Three screw heads in the middle of a gripper's face collect chips. A stick-on film is to hide them.

- Base: a flat steel lid, Ø75 with three flats at r 35.5, 120° apart, and a 1 mm chamfer all round.
- Screws: countersunk M4, heads Ø9, at r 27, midway between the flats.
- The lid lies 0.5 mm below the plane on which the fingers are mounted; the film must not reach that plane.
- Fitters peel it off to reach the screws and stick on a new one.
- Dry dust, 5 to 80 °C; 500 a year plus spares.

Self-adhesive PET stands the temperature and peels off in one piece. It is cut by laser, which needs no die for so few.

At 0.25 mm thick it uses half of the 0.5 mm available. The screw heads reach out to r 31.5, so the film is Ø64 and covers them by 0.5 mm. Three flats at r 29.6 follow the lid's own outline. The edge stays more than 4 mm inside the chamfer all round, on flat steel, where it is less likely to lift.

The model, in CadQuery:

```python
"""Cover film."""

import cadquery as cq

JAW_ANGLES = (0, 120, 240)
FILM_D, FILM_FLAT_R, FILM_T = 64, 29.6, 0.25


def three_flats(d, flat_r, t):
    return (
        cq.Workplane("XY")
        .circle(d / 2)
        .extrude(t)
        .polarArray(flat_r + d / 2, JAW_ANGLES[0], 360, len(JAW_ANGLES))
        .rect(d, d)
        .cutBlind(t)
    )


film = three_flats(FILM_D, FILM_FLAT_R, FILM_T)

result = film
```
